- A pair of these carries the cell tray of a vacuum sealer and sets its height, so that cells of different thickness meet the seal at their middle. The operator adjusts them by hand, without tools.
- Datum: top of the press block, z upward and square to it; y forward from the floor of a guide way in the bar support. The block's top slopes 30° down to the front, so z leans forward by as much.
- The way is 18.1 wide and 2 deep, from z 0 to 24. An M5 thread in its floor at z 15 takes a knurled thumb screw.
- The tray's underside must stand anywhere from z 57 to z 65. The tray has a 4.5 mm slot over y 10, central to the way.
- Tray, stop and cell weigh about 1.2 kg together, centred up to 70 in front of the way and at about z 70. Two brackets share this.
- 400 are needed a year, for use in vacuum with stray electrolyte.

Height must change by 8 mm while the tray stays parallel to the press block's top, so the bracket is a square post that slides in the way and is clamped through a slot.

- **Section 18 x 18:** in the 18.1 way it has 0.05 a side. With 15 mm engaged it can tilt by 0.1 / 15, or 0.4°, at most.
- **Height 56:** at the lowest setting the foot is 1 above the press block. At the highest, 15 mm of post is still in the way.
- **Slot:** 5.5 wide and 13 long, its middle 46 below the top. An M5 screw moves 13 - 5 = 8 in it, exactly from z 57 to z 65, so the slot's ends are the stops.
- **Top:** an M4 thread 10 deep, 10 from the back, takes the tray's screw.

The load is small. With the 30° lean, the weight's lever about the thumb screw at z 15 is 70 x cos 30° + 55 x sin 30° = 88 mm, and 12 N x 88 mm / 2 = 528 N·mm. Beside the slot, 12.5 x 18² / 6 = 675 mm³ remains, which makes 0.8 MPa. Aluminium bar is enough, milled with the tray's seat square to the back and anodised.

The part in FreeCAD (millimetres):

```python
"""Tray bracket. A post on the bar support's front; the slot sets the tray's height.

Drawn from the middle of the post's top rear edge, z upward and y to the rear, against the brief's y.
"""

import FreeCAD as App
import Part
from FreeCAD import Vector

PITCH = {3: 0.5, 4: 0.7, 5: 0.8, 6: 1, 8: 1.25, 10: 1.5}  # ISO 261
CLEAR = {3: 3.4, 4: 4.5, 5: 5.5, 6: 6.6, 8: 9, 10: 11}  # ISO 273
SUPPORT_W = 46
TRAY_Y = -17
TRAY_Z = 100
TRAY_SCREW_Y = -14
BRACKET_W, BRACKET_T, BRACKET_H, BRACKET_SCREW_Z, BRACKET_THREAD = 18, 18, 56, 53, 10
BRACKET_WAY = (BRACKET_W + 0.1, 2)
BRACKET_Y = BRACKET_WAY[1] - SUPPORT_W / 2
TRAY_DOWN, TRAY_UP = 5, 3
BRACKET_THREAD_Y = TRAY_Y + TRAY_SCREW_Y - BRACKET_Y
BRACKET_SLOT_Z, BRACKET_SLOT_L = BRACKET_SCREW_Z - TRAY_Z + (TRAY_DOWN - TRAY_UP) / 2, TRAY_DOWN + TRAY_UP + 5


def drilled(shape, at, d, depth):
    return shape.cut(Part.makeCylinder(d / 2, depth, at, Vector(0, 0, -1)))


def tapped(shape, at, d, depth):
    """A blind thread, drilled three pitches deeper."""
    shape = drilled(shape, at, d, depth)
    return drilled(shape, at, round(d - PITCH[d], 1), depth + 3 * PITCH[d])


bracket = Part.makeBox(BRACKET_W, BRACKET_T, BRACKET_H, Vector(-BRACKET_W / 2, -BRACKET_T, -BRACKET_H))
bracket = tapped(bracket, Vector(0, BRACKET_THREAD_Y, 0), 4, BRACKET_THREAD)

r = CLEAR[5] / 2
top = BRACKET_SLOT_Z + BRACKET_SLOT_L / 2
bottom = BRACKET_SLOT_Z - BRACKET_SLOT_L / 2
slot = Part.Wire([
    Part.LineSegment(Vector(r, 0, bottom + r), Vector(r, 0, top - r)).toShape(),
    Part.Arc(Vector(r, 0, top - r), Vector(0, 0, top), Vector(-r, 0, top - r)).toShape(),
    Part.LineSegment(Vector(-r, 0, top - r), Vector(-r, 0, bottom + r)).toShape(),
    Part.Arc(Vector(-r, 0, bottom + r), Vector(0, 0, bottom), Vector(r, 0, bottom + r)).toShape(),
])
bracket = bracket.cut(Part.Face(slot).extrude(Vector(0, -BRACKET_T, 0)))

result = bracket
Part.show(result)
```
